Design the lower half of a pool cleaner's body, which leads water from the floor into the valve above. The datum is the floor on the foot's vertical axis. The upper housing is cemented on at a plane through a point 11 mm back and 56 mm up, whose normal rises rearward at 48°; the passage there is 55 x 81 mm, and two laps, 1.3 mm thick, run from 26 mm ahead of its middle to 36 mm behind it and reach 7 mm down inside its flanks. A loose disc, with a 110 mm hole and 4 mm thick, turns under this piece at 16.5 to 20.5 mm. A soft pad lies against the bottom at 10.5 mm; its lips grip a 102 mm round edge 3 mm thick and reach in to 49.6 mm radius. The pad's ring, 108.5 mm across, rises round that edge to 21.3 mm; the disc turns on it, and it closes the front below this piece's flange. A snapped-in baffle, 2.5 mm thick, has its underside 5.5 mm below the joint and catches in both flanks, 31 to 35 mm ahead of the passage's middle; its tab, 19.5 mm wide, reaches 1.35 mm into the rear wall. About two fifths of the water must enter from above the disc. The moulds have no slanted slides; 40,000 a year, in chlorine and sun.

ASA bears the sun and cements to the upper housing. Its injection mould has two halves that part on the middle plane; the room inside is cored through the mouth at 67.5° to the floor, and its flanks open by 1° that way. A second core draws upward through the joint, on the same line, and forms the laps' rebates, as these would lock the first.

- A flange 134 mm across and 3.8 mm thick, underside at 21.5 mm, overlaps the disc's hole by 12 mm all round. Draft thins it to 2.5 mm at the sides.
- The foot plate is 102 x 3 mm at 10.5 mm. Draft thins it to 2 mm at the sides, where the pad's lips have up to 1 mm of play. To grip there too, the pad must follow the draft: its lips come down and its seat comes up, each by up to 0.5 mm. Ribs tie the plate to the flange and end at 48.5 mm radius, clear of the pad's lips.
- A window of 24 x 15.4 mm in each flank, under a hood, lets water in above the disc.
- Smaller windows at the front take the baffle's catches, and two ledges above the baffle stop it from being sucked up.
- Rebates in the flanks take the laps with 0.1 mm for cement, so the seam doesn't rely on a butt joint.

CAD program (CadQuery, mm):

```python
"""Foot housing."""

import math
import cadquery as cq

DRAFT = 0.7
SLOPE = 48
APEX = (0, 75, 127)
CEMENT_GAP = 0.1
WALL = 2.5
SEAT_ANGLE, GROOVE_R = 21, 3.5  # each seat to the joint's normal; the groove at the chamber's top, in the upper housing
ROOF_R, ROOF_CROWN = 7.2, 2
CHAMBER_HALF, FLANK_DRAFT = 26, 1
CORE_SLOPE = 67.5               # the chamber's core leaves through the mouth this way
NOSE_R, NOSE_SLOPE, NOSE_Y, EDGE_R = 52, 66, -52, 2.5
FLANGE_D, FLANGE_Z, FLANGE_T = 134, 21.5, 3.8
FOOT_D, FOOT_Z, FOOT_T, NECK_Y = 102, 10.5, 3, -35   # foot plate that the pad grips
FOOT_RIB_Y, FOOT_RIB_R, FOOT_RIB_T = (-31, -12, 24), 48.5, 2.4   # tie the foot plate to the flange
HOOD = [(-41, 23), (-35, 36), (-24, 45), (-9, 48.5), (16, 47), (50, 41)]
HOOD_UNDER = [(-38, 23), (-32.5, 34), (-22.5, 42), (-8.5, 45.3), (16, 43.8), (50, 37.8)]
HOOD_PLAN = [(47.5, -45), (47, -38), (29.5, 44)]
INLET_HALF, INLET_Z = 12, (25.6, 41)   # relief window under each hood
JOINT_S = -95.5                 # the body is two mouldings, lapped at the line on its flanks, as no slide draws at a slant
LAP_B, LAP_T, LAP_H = (-26, 36), 1.3, 7         # a cemented lap inside each flank
LATCH_B, LATCH_S, LATCH_X = (-40, -30), (-101, JOINT_S), 22.5
BAFFLE_S, BAFFLE_T = LATCH_S[0] - 0.05, 2.5   # its underside lies on the windows' sills
LEDGE_S = BAFFLE_S + BAFFLE_T + 0.3           # suction lifts it against two ledges, which keep it out of the valve
LEDGE_HALF, LEDGE_B, TAB_H = 10, -36, 1.6
FAR, WIDE = 220, 35             # beyond the body, and beyond its flanks
VEE_S = (-200, -40)             # stations from below the floor to well above the joint


def sin(degrees):
    return math.sin(math.radians(degrees))


def cos(degrees):
    return math.cos(math.radians(degrees))


def tan(degrees):
    return math.tan(math.radians(degrees))


def leaning(origin, slope):
    """A plane whose x runs across the cleaner and whose z rises rearward at that slope."""
    return cq.Plane(origin=origin, xDir=(1, 0, 0), normal=(0, cos(slope), sin(slope)))


STEM = leaning(APEX, SLOPE)
CORE = leaning(APEX, CORE_SLOPE)
NOSE = leaning((0, NOSE_Y, FLANGE_Z + FLANGE_T), NOSE_SLOPE)
SIDE = cq.Plane(origin=APEX, xDir=STEM.yDir, normal=(1, 0, 0))   # sketches in (offset, station)


def on_stem(b, s):
    return STEM.toWorldCoords((0, b, s))


def above(s):
    """The room above that station."""
    return cq.Workplane(STEM).workplane(offset=s).rect(2 * FAR, 2 * FAR).extrude(FAR)


def box_corners(x0, x1, y0, y1):
    return [(x0, y0), (x1, y0), (x1, y1), (x0, y1)]


def both_ways(points, half, taper=DRAFT, plane="YZ"):
    """An outline on x = 0, extruded to each side with draft."""
    slab = cq.Workplane(plane).polyline(points).close().extrude(half, taper=taper)
    return slab.mirror("YZ", union=True)


def vee(radius):
    """Side view of the valve chamber's two seats, short of the groove where they meet."""
    low, high = VEE_S
    b_low, b_high = (radius / cos(SEAT_ANGLE) - s * tan(SEAT_ANGLE) for s in VEE_S)
    return [(-b_low, low), (b_low, low), (b_high, high), (-b_high, high)]


def between_flanks(half):
    """The room between two flanks, which open toward the mouth."""
    top, bottom = half - 20 * tan(FLANK_DRAFT), half + FAR * tan(FLANK_DRAFT)
    plane = cq.Plane(origin=APEX, xDir=(1, 0, 0), normal=CORE.yDir * -1)
    return (
        cq.Workplane(plane)
        .workplane(offset=-FAR)
        .polyline([(-top, 20), (-bottom, -FAR), (bottom, -FAR), (top, 20)])
        .close()
        .extrude(2 * FAR)
    )


def flank_x(b, s):
    """Half the chamber's width at that offset and station."""
    return CHAMBER_HALF - CORE.toLocalCoords(on_stem(b, s)).z * tan(FLANK_DRAFT)


def behind_nose(inset):
    """The room behind the round nose wall, or behind a face so far inside it."""
    radius, half = NOSE_R - inset, WIDE + 1
    corner = NOSE_R - math.sqrt(radius ** 2 - half ** 2)
    return (
        cq.Workplane(NOSE)
        .workplane(offset=-FAR)
        .moveTo(-half, corner)
        .threePointArc((0, inset), (half, corner))
        .lineTo(half, FAR)
        .lineTo(-half, FAR)
        .close()
        .extrude(2 * FAR)
    )


def chamber():
    """The valve chamber and its mouth, carried on below the floor."""
    return (
        cq.Workplane(SIDE)
        .workplane(offset=-WIDE)
        .polyline(vee(GROOVE_R))
        .close()
        .extrude(2 * WIDE)
        .intersect(between_flanks(CHAMBER_HALF))
        .intersect(behind_nose(WALL))
    )


def round_plate(diameter, z, thickness):
    """A disc whose faces are drafted to both sides of the parting."""
    disc = cq.Workplane("XY", origin=(0, 0, z - 1)).circle(diameter / 2).extrude(thickness + 2)
    return disc.intersect(both_ways(box_corners(-FAR, FAR, z, z + thickness), diameter / 2 + 1, 0.55))


def hood():
    """The arched hood over the right relief window."""
    sections = []
    for x, grow in ((CHAMBER_HALF + 1, 0.45), (HOOD_PLAN[0][0] + 1, -0.25)):
        over = [cq.Vector(x, y - grow * (z < 46 and y < 0), z + grow * (z > 23)) for y, z in HOOD]
        under = [cq.Vector(x, y + grow * (z < 43 and y < 0), z - grow * (z > 23)) for y, z in HOOD_UNDER]
        sections.append(cq.Wire.assembleEdges([
            cq.Edge.makeSpline(over),
            cq.Edge.makeLine(over[-1], under[-1]),
            cq.Edge.makeSpline(under),
            cq.Edge.makeLine(under[0], over[0]),
        ]))
    plan = (
        cq.Workplane("XY")
        .polyline([(0, HOOD_PLAN[0][1]), *HOOD_PLAN, (0, HOOD_PLAN[2][1])])
        .close()
        .extrude(60)
    )
    return cq.Workplane(obj=cq.Solid.makeLoft(sections, True)).intersect(plan)


def is_rounded(edge):
    """The edges along the flanks and over the nose, but not those of the open ends."""
    center = edge.Center()
    if edge.BoundingBox().zmax <= FLANGE_Z or STEM.toLocalCoords(center).z > VEE_S[1] - 2:
        return False
    return abs(center.x) > CHAMBER_HALF or (center.y < 0 and abs(center.x) > 1)


def body_block():
    """Roof, flanks and nose of the body as one solid."""
    return (
        both_ways(vee(ROOF_R), WIDE, ROOF_CROWN, SIDE)
        .intersect(between_flanks(CHAMBER_HALF + WALL))
        .intersect(behind_nose(0))
        .edges()
        .filter(is_rounded)
        .fillet(EDGE_R)
    )


def joint_laps(play):
    """The laps of the valve housing, or with the cement's gap their rebates in the foot housing."""
    (front, rear), low = LAP_B, JOINT_S - LAP_H - play
    plan = [(way * (flank_x(b, JOINT_S) + LAP_T + play), b) for way, b in ((1, front - 1), (1, rear + 1), (-1, rear + 1), (-1, front - 1))]
    sides = cq.Workplane(STEM).workplane(offset=JOINT_S).polyline(plan).close().extrude(-(LAP_H + 1), taper=1)
    return (
        cq.Workplane(SIDE)
        .workplane(offset=-WIDE)
        .polyline([(front - play, JOINT_S), (front + LAP_H / 2 - play, low), (rear - 1 + play, low), (rear + play, JOINT_S)])
        .close()
        .extrude(2 * WIDE)
        .intersect(sides)
        .cut(between_flanks(CHAMBER_HALF - 10 * play))
    )


def windows(plane, x, depth, u0, u1, v0, v1):
    """A window in each flank, of that size at x and widening outward."""
    grow = 2 * depth * tan(1)
    window = (
        cq.Workplane(plane)
        .workplane(offset=x + depth)
        .center((u0 + u1) / 2, (v0 + v1) / 2)
        .rect(u1 - u0 + grow, v1 - v0 + grow)
        .extrude(-depth, taper=1)
    )
    return window.union(window.mirror("YZ"))


def foot_housing_outside():
    """The lower part of the body before its mouth is cored."""
    # Below the flange only the flanks and the rear wall go on, to the foot plate
    neck = (
        cq.Workplane("XY", origin=(0, 0, FLANGE_Z + 1.5))
        .rect(2 * FAR, 2 * FAR)
        .extrude(FAR)
        .union(both_ways(box_corners(NECK_Y, FAR, FOOT_Z + 1.5, FLANGE_Z + FLANGE_T), FLANGE_D / 2))
    )
    right_hood = hood()
    housing = (
        body_block()
        .intersect(neck)
        .union(right_hood)
        .union(right_hood.mirror("YZ"))
        .cut(above(JOINT_S))
        .union(round_plate(FLANGE_D, FLANGE_Z, FLANGE_T))
        .union(round_plate(FOOT_D, FOOT_Z, FOOT_T))
    )
    for y in FOOT_RIB_Y:
        section = box_corners(y - FOOT_RIB_T / 2, y + FOOT_RIB_T / 2, FOOT_Z + 1.5, FLANGE_Z + 1.5)
        housing = housing.union(both_ways(section, math.sqrt(FOOT_RIB_R ** 2 - (abs(y) + FOOT_RIB_T / 2) ** 2), 0.55))
    # Relief windows, and the windows that the baffle latches in
    return (
        housing
        .cut(windows("YZ", CHAMBER_HALF, 6, -INLET_HALF, INLET_HALF, *INLET_Z))
        .cut(windows(SIDE, LATCH_X, 12, *LATCH_B, LATCH_S[0], LATCH_S[1] + 1))
    )


def along_core(b0, b1, low, high, taper):
    """A prism along the baffle's way in, as wide as the ledges, whose outline lies on the baffle's underside."""
    front, rear = (CORE.toLocalCoords(on_stem(b, BAFFLE_S)) for b in (b0, b1))
    middle = (front + rear) * 0.5
    # Drawn from its wide end
    start, length = (-low, low + high) if taper > 0 else (high, -low - high)
    grow = 2 * abs(start) * tan(abs(taper))
    return (
        cq.Workplane(CORE)
        .workplane(offset=middle.z + start)
        .center(0, middle.y)
        .rect(2 * LEDGE_HALF + grow, rear.y - front.y + grow)
        .extrude(length, taper=abs(taper))
    )


def baffle_keyway():
    """The groove in the rear wall, whose end is the baffle's rear ledge."""
    wall = GROOVE_R / cos(SEAT_ANGLE) - BAFFLE_S * tan(SEAT_ANGLE)
    return along_core(wall - 8, wall + TAB_H, 45, 10, SLOPE + SEAT_ANGLE - CORE_SLOPE)


def mouth():
    """The room in the foot housing, with the baffle's ledges at the nose and in the rear wall"""
    ledge = along_core(LEDGE_B - 12, LEDGE_B, 10, 15, -1).intersect(above(LEDGE_S))
    return baffle_keyway().cut(above(LEDGE_S)).union(chamber()).cut(ledge)


result = foot_housing_outside().cut(mouth()).cut(joint_laps(CEMENT_GAP))
```
